- Shows wafer depths on a lock-reading hand tool, and closes the back of the tool's body over two sliding strips.
- Datum: blade tip and centreline; x runs rearwards.
- Seat in the body: 6.4 mm wide from x = 35.5 to 52, then 9.5 mm to x = 69.2, from where it flares to 11.4 mm at the body's rear face, x = 70.3; 1.85 mm deep, 0.8 mm corners. Its walls are as thin as 0.8 mm.
- Pointers: one on each side, moving just above the plate. Each is 70.5 mm behind its pivot and 5.1 mm off centre at rest. The pivots stand at ten positions, x = 39.5 to 65.6, 2.9 mm apart.
- Five depths to show, with the pointer 5.4 to 10.2 mm off centre in 1.2 mm steps.
- The lower strip's tail bends down past x = 150, so the plate must end before that.
- Stowed width: 30 mm at most.
- Load: 10 N on the face at x = 146, without lasting bend.
- Outdoor use, wet and oily.

One flat piece does both jobs: a tongue fills the seat and a wide end carries the grids. It is laser-cut from 1.5 mm full-hard 301 stainless, with the lines engraved in the same set-up so that grid and outline agree.

The tongue's sides are ground to 0.005 mm of play a side. Over its 34.6 mm length that lets the far end skew by only about 0.03 mm. The close fit also props the seat's thin walls while the laser tacks shrink. Shoulders against the body's rear face set the grids lengthwise, and the tongue's front end stays 0.2 mm clear.

Each position line is the arc its pointer sweeps, 70.7 mm in radius, and the depth lines are straight as far as the pointers travel. The lines reach 13 mm off centre, so the plate is 27 mm wide.

The stem has a waist of 8 mm after rounding, its weakest place: 10 × 71.5 / (8 × 1.5² / 6) = 238 MPa, against a yield of 965 MPa.

CAD program (FreeCAD, mm):

```python
"""Scale plate."""

from math import atan2, cos, hypot, sin, sqrt, tan

import FreeCAD as App
import Part
from FreeCAD import Vector

BLOCK_END = 70.3
CORNER_R = 0.8  # inside corners of all pockets
SLOT_W = 6.4
SEAT_W, SEAT_START, SEAT_STEP = 9.5, 35.5, 52  # seat of the plate's tongue
POSITIONS, PITCH = 10, 2.9
DEPTH_PITCH, FIRST_DEPTH = 1.2, 10.2
PIVOT_X = 39.5
POINTER_ARM = 70.5
POINTER_Y = 5.1
LINE_W, LINE_DEPTH = 0.25, 0.3
ARC_START, ARC_SHORT, ARC_LONG = 2, 11, 13
OWN_POSITIONS = {1: (1, 2, 5, 6, 9, 10), -1: (3, 4, 7, 8)}  # the shorter lines of each side
FAN_START, FAN_LONG, FAN_SHORT, FAN_RISE = 136, 142, 140, (1, 0.5, 0, 0, 0)  # five depths
PLATE_T = 1.5
PLATE_START, PLATE_END, PLATE_W = 109, 148, 27
PLATE_FRONT_R, PLATE_REAR_R = 1.2, 2.5
WAIST_X, WAIST_W = 74.5, 7  # before it is rounded
STEM_START, STEM_W = 79, 13  # its width at the body's rear face; it regains this behind the waist
TONGUE_PLAY, END_PLAY = 0.005, 0.2  # a ground push fit, which locates the grids and props the slot's walls as the welds shrink; its ends stay clear


def plate_blank():
    """The plate without its lines, from the corners (x, y, radius) of its +y half."""
    narrow, wide = SLOT_W / 2 - TONGUE_PLAY, SEAT_W / 2 - TONGUE_PLAY
    half = [
        (SEAT_START + END_PLAY, narrow, CORNER_R + END_PLAY),
        (SEAT_STEP + END_PLAY, narrow, 0),
        (SEAT_STEP + END_PLAY, wide, CORNER_R + END_PLAY),
        (BLOCK_END, wide, 0),
        (BLOCK_END, STEM_W / 2, 0),
        (WAIST_X, WAIST_W / 2, PLATE_REAR_R),
        (STEM_START, STEM_W / 2, PLATE_REAR_R),
        (PLATE_START, STEM_W / 2, PLATE_FRONT_R),
        (PLATE_START, PLATE_W / 2, PLATE_FRONT_R),
        (PLATE_END, PLATE_W / 2, PLATE_REAR_R),
    ]
    corners = [(x, -y, r) for x, y, r in half] + half[::-1]
    points = [Vector(x, y, 0) for x, y, _ in corners]
    blank = Part.Face(Part.makePolygon(points + points[:1])).extrude(Vector(0, 0, PLATE_T))
    for x, y, radius in corners:
        if radius:
            corner = [e for e in blank.Edges if all(hypot(v.X - x, v.Y - y) < 1e-5 for v in e.Vertexes)]
            blank = blank.makeFillet(radius, corner)
    return blank


def groove(*runs):
    """A groove from its outline on the plate's top: two points make a line, three an arc."""
    edges = [(Part.Arc if len(run) == 3 else Part.LineSegment)(*run).toShape() for run in runs]
    return Part.Face(Part.Wire(edges)).extrude(Vector(0, 0, -LINE_DEPTH))


def position_lines():
    """Each position line is the arc that the pointer sweeps."""
    radius = hypot(POINTER_ARM, POINTER_Y)
    lines = []
    for side, own in OWN_POSITIONS.items():
        for number in range(1, POSITIONS + 1):
            pivot, reach = PIVOT_X + (POSITIONS - number) * PITCH, ARC_SHORT if number in own else ARC_LONG
            inner, outer = [
                [
                    Vector(pivot + k * sqrt(radius**2 - y**2), side * k * y, PLATE_T)
                    for y in (ARC_START, FIRST_DEPTH / 2, reach)
                ]
                for k in (1 - LINE_W / 2 / radius, 1 + LINE_W / 2 / radius)
            ]
            # tips of the round ends
            start_tip, end_tip = [
                Vector(
                    pivot + sqrt(radius**2 - y**2) - y * d / radius,
                    side * (y + sqrt(radius**2 - y**2) * d / radius),
                    PLATE_T,
                )
                for y, d in ((ARC_START, -LINE_W / 2), (reach, LINE_W / 2))
            ]
            lines.append(
                groove(
                    inner,
                    (inner[2], end_tip, outer[2]),
                    outer[::-1],
                    (outer[0], start_tip, inner[0]),
                )
            )
    return lines


def depth_lines():
    """Each depth line ends in a leader."""
    r = LINE_W / 2
    lines = []
    for side in OWN_POSITIONS:

        def at(x, y):
            return Vector(x, side * y, PLATE_T)

        for k, rise in enumerate(FAN_RISE):
            y = FIRST_DEPTH - k * DEPTH_PITCH
            end = FAN_SHORT if k % 2 else FAN_LONG
            angle = atan2(rise, end - FAN_START)
            start_low, start_high = at(PLATE_START, y - r), at(PLATE_START, y + r)
            end_low = at(end + r * sin(angle), y + rise - r * cos(angle))
            end_tip = at(end + r * cos(angle), y + rise + r * sin(angle))
            end_high = at(end - r * sin(angle), y + rise + r * cos(angle))
            if rise:
                bend_start = at(FAN_START, y - r)
                bend_mid = at(FAN_START + r * sin(angle / 2), y - r * cos(angle / 2))
                bend_end = at(FAN_START + r * sin(angle), y - r * cos(angle))
                bend_high = at(FAN_START - r * tan(angle / 2), y + r)
                low = [(start_low, bend_start), (bend_start, bend_mid, bend_end), (bend_end, end_low)]
                high = [(end_high, bend_high), (bend_high, start_high)]
            else:
                low, high = [(start_low, end_low)], [(end_high, start_high)]
            lines.append(
                groove(
                    *low,
                    (end_low, end_tip, end_high),
                    *high,
                    (start_high, at(PLATE_START - r, y), start_low),
                )
            )
    return lines


plate = plate_blank().cut(position_lines()).cut(depth_lines()).removeSplitter()

result = plate
Part.show(result)
```
